Each finger of a mechanical hand is held by a pawl, four per hand and 80 a year. It rocks on a 3 mm steel rod between lugs 7.6 mm apart; above the lugs, from 13.5 mm over the rod's axis, the space widens at 45° to 14.2 mm.

From the rod's axis, with y to the back of the hand and z to the knuckles: the nose goes under a tooth 13 mm wide and 1.35 mm deep, whose root is at y 1.3, z 19.3. The tooth's face lies 5.8° off level, falling toward the back, and pushes down with 208 N. A forked spring slants past the eye on the palm side, 4.7 mm from the axis, and its foot presses the tail toward the back with about 1 N at y -0.45, z -22.8. To release, a lever's edge at y 4.15, z -25.5 pushes the tail toward the palm until the nose is 2 mm out. The back plate is 6.5 mm behind the axis at the nose. Indoor use.

This is a strut first and a lever second. The 208 N runs from nose to rod in compression, so the body is straight and deepest at the eye: 8.4 mm by 7 mm. The thrust ends at the rod, so the smallest section in its way is the 39 mm² under the shoulders, which makes 5.3 MPa. The contacts bear more: the reamed hole sits on 3 mm by 6.4 mm of rod, which makes 11 MPa, and the nose meets the tooth on 0.95 mm by 13 mm beside its rounded corner, which makes 17 MPa. PLA bears about 50 MPa.

The nose widens to 13 mm to cover the whole tooth, and the shoulders spread at 45° above the lugs. Its top follows the tooth's 5.8° face, so the thrust points at the rod and does not turn the pawl out. The corner is rounded 0.45 mm.

The tail thins to 3 mm at its end and reaches 27.5 mm down, 2 mm past the lever's edge. A rounded boss on it meets the spring foot. The back is flat at y 4, which leaves the lever 0.15 mm of free play, and serves as the printing face. Printed solid in PLA on that back, in fine layers, the strut carries its load along the layers.

The part in CadQuery (millimetres):

```python
"""Finger pawl. A strut with a flat back and a widened nose, about its pin; the fork's foot bears on a boss of its tail, and the lever plate lifts the tail's end."""

from math import atan, cos, degrees, radians, sin, tan
import cadquery as cq

SMALL_LEAD_IN = 0.3
KNUCKLE_Z = 150
PIN_SEAT_D = 3.1
PITCH = 18.7
TOOTH_PITCH = 14.5
TOOTH_AT = -47
TOOTH_R = 9.9
TOOTH_DEPTH = 1.35
TOOTH_ROOT_R = 0.45
PAWL_Y, PAWL_Z, PAWL_W, PAWL_BACK, PAWL_BELLY, PAWL_BELLY_L, PAWL_CHEST, PAWL_CHEST_L = 5, 124.5, 7, 4, 4.4, 5, 2.4, 6
NOSE_W, NOSE_L, NOSE_FLAT, NOSE_GAP, SEAT_GAP = 13, 2, 2.2, 0.04, 0.02
TAIL_L = 27.5
TAIL_T = 3
HEEL_R = 1.2
FORK_T = 1.9
FORK_L = 34.5
FORK_Z, FORK_LEAN, FORK_GAP = 134.5, 15, 0.3  # each fork is screwed to a slanted seat, and passes so far over the pawls
FORK_PRELOAD = 1.7


def polar(r, angle):
    return cq.Vector(r * cos(radians(angle)), r * sin(radians(angle)))


def locking_face(r, at, gap, depth, pivot):
    """The gap between two tooth tips: its bottom, where a pawl's nose sits, the slope that lays the locking face square to the thrust toward the pawl's pivot, and the way of the ramp."""
    ramp, tip = sorted((polar(r, at - gap / 2), polar(r, at + gap / 2)), key=lambda v: v.x)
    slope = degrees(atan((tip.x - depth / 2 - pivot[0]) / (pivot[1] - tip.y)))
    bottom = tip - polar(depth, slope)
    return bottom, slope, (ramp - bottom).normalized()


FINGER_NOSE, FINGER_SLOPE, FINGER_RAMP = locking_face(TOOTH_R, TOOTH_AT, TOOTH_PITCH, TOOTH_DEPTH, (PAWL_Y, PAWL_Z - KNUCKLE_Z))
PAWL_FACE_Y = FINGER_NOSE.x + SEAT_GAP
NOSE_Z = KNUCKLE_Z + FINGER_NOSE.y - NOSE_GAP
NECK_Z = NOSE_Z - NOSE_L - (NOSE_W - PAWL_W) / 2
FORK_Y = PAWL_Y - (FORK_T + FORK_GAP + PAWL_BELLY) / cos(radians(FORK_LEAN)) - (FORK_Z - PAWL_Z) * tan(radians(FORK_LEAN))
FORK_PLACE = cq.Location((PITCH, FORK_Y, FORK_Z), (FORK_LEAN, 0, 0))
FOOT = (FORK_PLACE * cq.Location((0, FORK_T, -FORK_L))).toTuple()[0]


def bore_x(d, x0, x1, lead):
    """A hole along x, with a lead-in at both mouths."""
    r = d / 2
    return (
        cq.Workplane("XY")
        .polyline([(x0, 0), (x0, r + lead), (x0 + lead, r), (x1 - lead, r), (x1, r + lead), (x1, 0)])
        .close()
        .revolve(360, (0, 0, 0), (1, 0, 0))
    )


face, top = PAWL_FACE_Y - PAWL_Y, NOSE_Z - PAWL_Z
crest = top + (PAWL_BACK - face) * tan(radians(FINGER_SLOPE))
half, neck = NOSE_W / 2, NECK_Z - PAWL_Z

pawl = (
    cq.Workplane("YZ")
    .polyline([
        (face, top), (face + FINGER_RAMP.x * NOSE_FLAT, top + FINGER_RAMP.y * NOSE_FLAT),
        (-PAWL_CHEST, top - PAWL_CHEST_L), (-PAWL_BELLY, PAWL_BELLY_L), (-PAWL_BELLY, 0),
        (PAWL_BACK - TAIL_T, -TAIL_L), (PAWL_BACK, -TAIL_L), (PAWL_BACK, crest),
    ])
    .close()
    .extrude(half, both=True)
    .edges("|X")
    .edges(cq.selectors.NearestToPointSelector((0, face, top)))
    .fillet(TOOTH_ROOT_R)
)

heel = (
    cq.Workplane("YZ")
    .center(FOOT[1] - FORK_PRELOAD - PAWL_Y + 1.5 * HEEL_R, FOOT[2] - PAWL_Z)
    .slot2D(3 * HEEL_R, 2 * HEEL_R)
    .extrude(half, both=True)
)

side = (
    cq.Workplane("XZ")
    .polyline([(PAWL_W / 2, -TAIL_L), (half, -TAIL_L), (half, top - NOSE_L), (PAWL_W / 2, neck)])
    .close()
    .extrude(2 * PAWL_BELLY, both=True)
)

result = (
    pawl.union(heel)
    .cut(side)
    .cut(side.mirror("YZ"))
    .cut(bore_x(PIN_SEAT_D, -PAWL_W / 2, PAWL_W / 2, SMALL_LEAD_IN))
)
```
